A motor's holding brake squeezes a lined disc against a fixed plate; this is that plate. Measure from the axis and from the face that the lining touches (z = 0), with z positive away from the lining.

- Lining: ring 97 x 77 mm, pressed on with 1,180 N. It passes half of 41 N m to this plate.
- Three M4 screws come through 7.9 mm spacers at radius 53.5, at 30°, 150° and 270°. They end at z = 4.5 and must hold here without nuts, for which there is no room.
- Two groups of motor leads pass at 60° and 120°. They spread 14.5 mm to each side of those lines, and in to radius 53.
- A splined hub, 58.5 mm across, turns in the middle.
- Coil wiring begins at z = 6.9.
- The brake is 118 mm across. 3,000 a year.

The lining needs a flat steel face, and the screws need thread. A plate of mild steel gives both. It is cut by laser, drilled and tapped in a jig, then ground on both faces, so that the lining touches all round.

It is 4.8 mm thick. The M4 screws then have 4.5 mm of thread, more than their own diameter, and do not come out on the far side. That leaves 2.1 mm to the wiring.

The bore is 72 mm: 2.5 mm of steel remains inside the lining's inner edge, and the hub turns well clear. The outside is 118 mm, level with the rest of the brake, and backs the spacers fully.

The leads are still fanned out where they pass this plate, so its two notches are 32 mm wide. Their floors lie at radius 51, again 2.5 mm beyond the lining's edge, so the lining is supported everywhere.

CAD program (CadQuery, mm):

```python
"""Brake plate."""

from math import cos, radians, sin
import cadquery as cq

POWER_WAY = 60
SIGNAL_WAY = 120
MAST_WAYS = (POWER_WAY, SIGNAL_WAY)
BRAKE_D = 118
BRAKE_CIRCLE_R = 53.5
PLATE_T = 4.8
PLATE_BORE = 72
SPACER_WAYS = (30, 150, 270)
PASS_FLOOR = 51
PASS_R = 5.5
PLATE_PASS_W = 32


def polar(radius, angle):
    return radius * cos(radians(angle)), radius * sin(radians(angle))


def brake_places(ways):
    return [polar(BRAKE_CIRCLE_R, way) for way in ways]


def cut_passes(body, width):
    """The two notches in the brake's rim."""
    notch = (
        cq.Workplane("XY")
        .box(3 * PASS_R, width, PLATE_T, centered=(False, True, False))
        .edges("|Z")
        .fillet(PASS_R)
        .translate((PASS_FLOOR, 0, 0))
    )
    for way in MAST_WAYS:
        body = body.cut(notch.rotate((0, 0, 0), (0, 0, 1), way))
    return body


plate = cq.Workplane("XY").circle(BRAKE_D / 2).circle(PLATE_BORE / 2).extrude(PLATE_T)
plate = cut_passes(plate, PLATE_PASS_W)
plate = (
    plate.faces(">Z")
    .workplane(origin=(0, 0, 0))
    .pushPoints(brake_places(SPACER_WAYS))
    .hole(2 * 2)
)

result = plate
```
